This plate ties a delivery robot's running gear to the cabinet above. Datum: plan centre, x right, y rearward, mm.

From below come four suspension posts with 9.98 mm spigots, 4 long, at (±168, ±48), and four M8 pillars at (±236, ±112). On top stand four M8 uprights at (±236.4, −185 and 170), each bringing 250 N at rest and three times that over a sill, and two M8 door posts at (±276, −252). Two M6 shoulder screws go in at (±70, −312).

A battery, 180 x 257, lifts through, centred on (0, 3.5). Cable grommets for 35 mm holes sit at x −150, −100 and 102, y 259, and a 60 mm fan at (155, 262). Another 26 M4 fixing points come as a hole list.

The shells' inside faces are arcs: front and rear of radius 547, centred at y 200 and −200; sides of radius 3997, which reach x ±301 at y 0 and draw in to ±294 at the corners; corners of radius 47. Keep the plate light. 300 a year, indoors.

The plate has to carry the cabinet, hold four posts parallel and take dozens of screws, so I want one flat piece thick enough to thread. Aluminium 6061-T6, 6.35 mm thick, gives an M4 thread nine turns without a nut. It weighs about 5 kg; steel would weigh 15.

The hardest-worked overhang is from a front upright to its pillar, 73 mm. On a strip 100 mm wide, less the 9 mm hole, 250 × 73 / 612 = 30 MPa, or 90 over a sill, well under the alloy's yield.

The outline is laser-cut 2 mm inside the shells. The battery opening is 250 x 290 with 10 mm corners, which leaves 35 mm a side for hands. The four post seats are reamed to 10 mm in a jig, since their position decides whether the suspension slides freely. The M8 holes are plain 9 mm clearance, so the reamed seats alone locate the plate.

The part in build123d (millimetres):

```python
"""Deck plate."""

import math
from build123d import *

GAUGE_18 = 1.21
PLATE_1_4 = 6.35
CLEAR = {3: 3.4, 4: 4.5, 5: 5.5, 6: 6.6, 8: 9}  # ISO 273 medium
HALF_WIDTH = 304
HALF_LENGTH = 350
END_R, SIDE_R, CORNER_R = 550, 4000, 50
END_CENTRE = END_R - HALF_LENGTH
DECK_T = PLATE_1_4
DECK_INSET = 5
STANDOFF_X = 236
STANDOFF_Y = 112
WELL_W = 250
WELL_L = 290
WELL_Y = 10
POST_X = 168
POST_Y = 48
POST_SEAT = 10
UPRIGHT = 30
UPRIGHT_Y = (-185, 170)
LINER_T = GAUGE_18
BAY_HALF = 219
SHIM_T = GAUGE_18
UPRIGHT_X = BAY_HALF + LINER_T + SHIM_T + UPRIGHT / 2
BEARER_X = WELL_W / 2 + 2
BEARER_Y = -245
BEARER_FOOT = 30
BEARER_HOLES = 340
RISER_X = -125
RISER_Y = 236
RISER_FOOT = 28
RISER_HOLES = 60
GROMMET_D = 35
GROMMET_X = (-150, -100)
GROMMET_Y = 259
LOCAL_GROMMET_X = 102
BRACKET_HOLE = 34
SPLICE_BACK = -300
SPLICE_SLOTS = 140
SPLICE_SLOT_L = 12
PIVOT_X = 276
PIVOT_Y = -252
LINK_THREAD = 6
RAIL_AT = (1, 265)
RAIL_HOLES = 144
FAN_AT = (155, 262)
FAN_BORE = 57
FAN_HOLES = 50
DOWN = (Align.CENTER, Align.CENTER, Align.MAX)
ABOUT_FACE = Rot(0, 0, 180)
SIDES = (-1, 1)


def plan_arcs(side=0, end=None, corner=None):
    """The plan, drawn in by side and end, as (centre, radius, from, to degrees), anticlockwise from the front."""
    end, corner = side if end is None else end, corner or CORNER_R - side
    front, flank = Vector(0, END_CENTRE), Vector(HALF_WIDTH - SIDE_R, 0)
    a, b, span = END_R - end - corner, SIDE_R - side - corner, flank - front
    nose = front + span.normalized().rotate(Axis.Z, math.degrees(math.acos((a * a + span.length ** 2 - b * b) / (2 * a * span.length)))) * a
    p, q = math.degrees(math.asin(nose.X / a)), math.degrees(math.asin(-nose.Y / b))
    half = [(front, END_R - end, -90 - p, p - 90), (nose, corner, p - 90, -q), (flank, SIDE_R - side, -q, q), (Vector(nose.X, -nose.Y), corner, q, 90 - p)]
    return half + [(-centre, r, start + 180, stop + 180) for centre, r, start, stop in half]


def arcs(z, rows):
    return Wire([Edge.make_circle(r, Plane((c.X, c.Y, z)), start, stop) for c, r, start, stop in rows])


def plan(z=0, side=0, end=None, corner=None):
    return Face(arcs(z, plan_arcs(side, end, corner)))


def on_front(x, z=0, r=END_R):
    """A place on the front arc: its x axis points outward."""
    return Location((0, END_CENTRE, z), (0, 0, math.degrees(math.asin(x / r)) - 90)) * Pos(r, 0, 0)


def on_sides(*ys):
    """Places on both sides at each y: their x axes point outward."""
    def right(y):
        return Location((HALF_WIDTH - SIDE_R, 0, 0), (0, 0, math.degrees(math.asin(y / SIDE_R)))) * Pos(SIDE_R, 0, 0)

    return [place for y in ys for place in (ABOUT_FACE * right(-y), right(y))]


def on_rear(x):
    return [ABOUT_FACE * on_front(side * x) for side in SIDES]


def grid(dx, dy, centre=(0, 0)):
    """The corners of a rectangle; the ends of a line if one size is 0."""
    return sorted({(centre[0] + i * dx / 2, centre[1] + j * dy / 2) for i in SIDES for j in SIDES})


def at(spots, z=0, turn=Location()):
    """Spots (x, y) or places, lifted to z."""
    return [Pos(0, 0, z) * (spot if isinstance(spot, Location) else Pos(*spot)) * turn for spot in spots]


def bore(places, d, depth=None):
    """Holes in the piece being built, down each place's z axis; without depth, through the sheet or wall there."""
    with Locations(*places):
        Cylinder(d / 2, depth or 16, align=DOWN if depth else Align.CENTER, mode=Mode.SUBTRACT)


def well_outline(grow=0):
    with BuildSketch() as outline:
        with Locations((0, WELL_Y)):
            RectangleRounded(WELL_W + 2 * grow, WELL_L + 2 * grow, 10 + grow)
    return outline.sketch


POST_SPOTS = grid(2 * POST_X, 2 * POST_Y)
STANDOFF_SPOTS = grid(2 * STANDOFF_X, 2 * STANDOFF_Y)
SPLICE_SCREWS = grid(SPLICE_SLOTS, 0, (0, SPLICE_BACK - SPLICE_SLOT_L))
UPRIGHT_SPOTS = [(side * UPRIGHT_X, y) for side in SIDES for y in UPRIGHT_Y]
PIVOT_SPOTS = grid(2 * PIVOT_X, 0, (0, PIVOT_Y))
GROMMET_SPOTS = [(x, GROMMET_Y) for x in GROMMET_X]
DECK_GROMMET_SPOTS = GROMMET_SPOTS + [(LOCAL_GROMMET_X, GROMMET_Y)]
RISER_SCREWS = grid(RISER_HOLES, 0, (RISER_X, RISER_Y - RISER_FOOT + 10))
BEARERS = [Pos(0, BEARER_Y)] + [Location((side * BEARER_X, WELL_Y), -90 * side) for side in SIDES]
BEARER_SCREWS = [place * Pos(*hole) for place in BEARERS for hole in grid(BEARER_HOLES, 0, (0, BEARER_FOOT - 10))]
FRONT_MOUNTS = on_sides(-215, -180)
SIDE_MOUNTS = on_sides(-100, 100)
REAR_MOUNTS = on_sides(210) + on_rear(215)
SKIRT_HEADS = on_sides(180)

with BuildPart() as deck:
    extrude(plan(0, DECK_INSET), DECK_T)
    extrude(well_outline(), DECK_T, mode=Mode.SUBTRACT)
    bore(STANDOFF_SPOTS + UPRIGHT_SPOTS + PIVOT_SPOTS, CLEAR[8])
    bore(POST_SPOTS, POST_SEAT)
    bore(SPLICE_SCREWS, LINK_THREAD)
    bore(DECK_GROMMET_SPOTS, GROMMET_D)
    bore([FAN_AT], FAN_BORE)
    bore(BEARER_SCREWS + at(RISER_SCREWS + grid(FAN_HOLES, FAN_HOLES, FAN_AT) + grid(RAIL_HOLES, 0, RAIL_AT)), 4)
    bore(at(FRONT_MOUNTS[:2] + SIDE_MOUNTS + REAR_MOUNTS + SKIRT_HEADS, 0, Pos(-BRACKET_HOLE, 0)), 4)

result = deck.part
```
